- Needed: 50,000 a year, for outdoor use.
- The plate closes the top of a quadcopter's hub, locates its four arms and carries the flight controller.
- All positions are from the plate's centre, on its underside. Arms lie at 45°, 135°, 225° and 315°.
- Each arm has a flat pad under the plate, starting 29.5 mm out. At 61.3 mm a step 1 mm high and about 28 mm wide rises from it; the plate's edge must butt this step to square the arm.
- Threads in each pad: M2.5, 4 mm deep, at 36 mm out and 8 mm either side of the arm's centreline, and at 55.5 mm out and 11.5 mm either side. The screws are 5 mm long under the head.
- Wires rise through an oval in each pad, centred 45.5 mm out, 20 mm long and 14 mm across.
- Controller boards use M3 screws on a 45 or 35 mm square, with nuts below the plate.
- Accessories are held by 20 mm straps.
- In flight, each arm presses inward on the plate with up to 73 N.

The 73 N runs along the plate, so a thin sheet will do. Where it narrows to 5.4 mm, beside an inner controller hole, it averages at most 73 / (5.4 × 1.6) = 8.4 MPa. I use 1.6 mm FR4 and have it drilled and routed as a circuit board, which needs no forming tool. 

Four cut corners sit 61.3 mm out, each with 26 mm of straight edge against its arm's step. Between them the sides are hollowed to 47.7 mm to save mass. All the strap slots are 28.5 mm long.

Set square to the plate, the 45 mm hole pattern would fall 31.8 mm out along the arms, over their pads. I turn it by 45°, so its holes land between the strap slots. The 35 mm pattern clears the pads and stays square. The corner slots over the ovals are 11 mm wide, which keeps 2.1 mm of board beside the inner screw holes.

The part in CadQuery (millimetres):

```python
"""Top plate."""

import math
import cadquery as cq

RED_ARMS, WHITE_ARMS = (45, 225), (135, 315)
ARM_ANGLES = sorted(RED_ARMS + WHITE_ARMS)
PLATE_T = 1.6
PLATE_REACH = 61.3  # the plate ends here along each arm
SCREW_HOLE_D = 2.9  # ISO 273 medium: 0.2 of play each way takes up 0.1 in the moulding and 0.1 in the board
OUTER_X, OUTER_PITCH = 55.5, 23
INNER_X, INNER_PITCH = 36, 16
UPPER_FIXINGS = [(x, side * pitch / 2) for x, pitch in ((OUTER_X, OUTER_PITCH), (INNER_X, INNER_PITCH)) for side in (1, -1)]
TOP_WAIST, TOP_CORNER_W, TOP_CORNER_R = 47.7, 31.4, 4
CENTRE_HOLE_D = 28.5
STRAP_SLOT_L, STRAP_SLOTS = 28.5, ((22.5, 9.5), (39, 5.5))  # distance from the centre, width
CORNER_SLOT_X, CORNER_SLOT_L, CORNER_SLOT_W = 45.5, 21.5, 11
CONTROLLER_HOLE_D, CONTROLLER_SQUARES = 4, {45: 45, 0: 35}  # turn and side of the flight controller patterns, 45 and 35 square


def turned(points, angles=ARM_ANGLES):
    """Points (x, y) turned about the origin by each angle: the places of an arm's points on the plate."""
    return [
        (x * math.cos(a) - y * math.sin(a), x * math.sin(a) + y * math.cos(a))
        for a in map(math.radians, angles)
        for x, y in points
    ]


def top_outline():
    """Four hollow sides and four cut corners."""
    right, left = (PLATE_REACH, -TOP_CORNER_W / 2), (PLATE_REACH, TOP_CORNER_W / 2)
    outline = cq.Workplane("XY").moveTo(*turned([right], ARM_ANGLES[:1])[0])
    for angle in ARM_ANGLES:
        outline = outline.lineTo(*turned([left], [angle])[0]).threePointArc(
            turned([(TOP_WAIST, 0)], [angle + 45])[0], turned([right], [angle + 90])[0]
        )
    return outline.close()


def cut_top_slots(plate):
    """Two strap slots at each side, and one slot over the oval of each arm."""
    for distance, width in STRAP_SLOTS:
        plate = plate.polarArray(distance, 0, 360, 4).slot2D(STRAP_SLOT_L, width, 90).cutThruAll()
    return plate.polarArray(CORNER_SLOT_X, ARM_ANGLES[0], 360, 4).slot2D(CORNER_SLOT_L, CORNER_SLOT_W).cutThruAll()


def controller_holes():
    return [p for turn, side in CONTROLLER_SQUARES.items() for p in turned([(side / math.sqrt(2), 0)], [a + turn for a in ARM_ANGLES])]


plate = (
    top_outline()
    .extrude(PLATE_T)
    .edges("|Z")
    .fillet(TOP_CORNER_R)
    .faces(">Z")
    .workplane(origin=(0, 0, 0))
    .hole(CENTRE_HOLE_D)
)
plate = cut_top_slots(plate)

result = (
    plate.pushPoints(controller_holes())
    .hole(CONTROLLER_HOLE_D)
    .pushPoints(turned(UPPER_FIXINGS))
    .hole(SCREW_HOLE_D)
)
```
